Three phase leads leave a motor through a hole in its aluminium frame, whose edges would cut their insulation. A lining is wanted, 20,000 a year.

1. The hole is a slot with round ends, 13 × 9 mm. The wall around it is 6.0 to 7.0 mm thick, as the frame is round inside and flat outside.
2. On the outer face the slot has a recess of the same shape, 15.4 × 11.4 mm and 1 mm deep. Nothing may stand above that face.
3. The leads are 2.1 mm in diameter and pass side by side, 2.5 mm apart.
4. No lead may touch the frame's edge at either end of the hole.
5. 200 V class, in the warmth of the winding.
6. It is pushed in from outside and bonded.

A thin flanged sleeve with an oblong bore is a moulding, and flame-retardant glass-filled PBT insulates and stands the warmth.

The body is 12.8 × 8.8 mm, 0.1 mm clear of the slot all round, which leaves a film for the adhesive. With a 0.9 mm wall the bore is 11 × 7 mm. The row of leads is 2 × 2.5 + 2.1 = 7.1 mm wide, so it passes with room to bend.

The overall length of 7.2 mm carries the sleeve through the thickest part of the wall by about 0.2 mm, so the inner edge is covered everywhere. The flange is 15.2 × 11.2 mm and 1 mm thick; it fills the recess, ends flush and stops the bush from falling through. Body and bore both narrow by 0.5° away from the flange, so the part leaves the mould and starts easily in the slot.

CAD program (build123d, mm):

```python
"""Lead bush."""

from functools import cache
from build123d import *

LEAD_SLOT_L = 13
LEAD_SLOT_W = 9
BUSH_L, BUSH_WALL, BUSH_FLANGE, BUSH_FLANGE_T, BUSH_PLAY = 7.2, 0.9, 1.2, 1, 0.1  # lines the slot


def lead_slot(grow):
    with BuildSketch(mode=Mode.PRIVATE) as slot:
        SlotOverall(LEAD_SLOT_L + 2 * grow, LEAD_SLOT_W + 2 * grow, rotation=90)
    return slot.sketch


@cache
def bush_bore():
    """From the flange's face along +Z, narrowing by the mould's draft."""
    with BuildPart() as bore:
        extrude(lead_slot(-BUSH_PLAY - BUSH_WALL), BUSH_L, taper=0.5)
    return bore.part


with BuildPart() as bush:
    extrude(lead_slot(-BUSH_PLAY), BUSH_L, taper=0.5)
    extrude(lead_slot(BUSH_FLANGE - BUSH_PLAY), BUSH_FLANGE_T)
    add(bush_bore(), mode=Mode.SUBTRACT)

result = bush.part
```
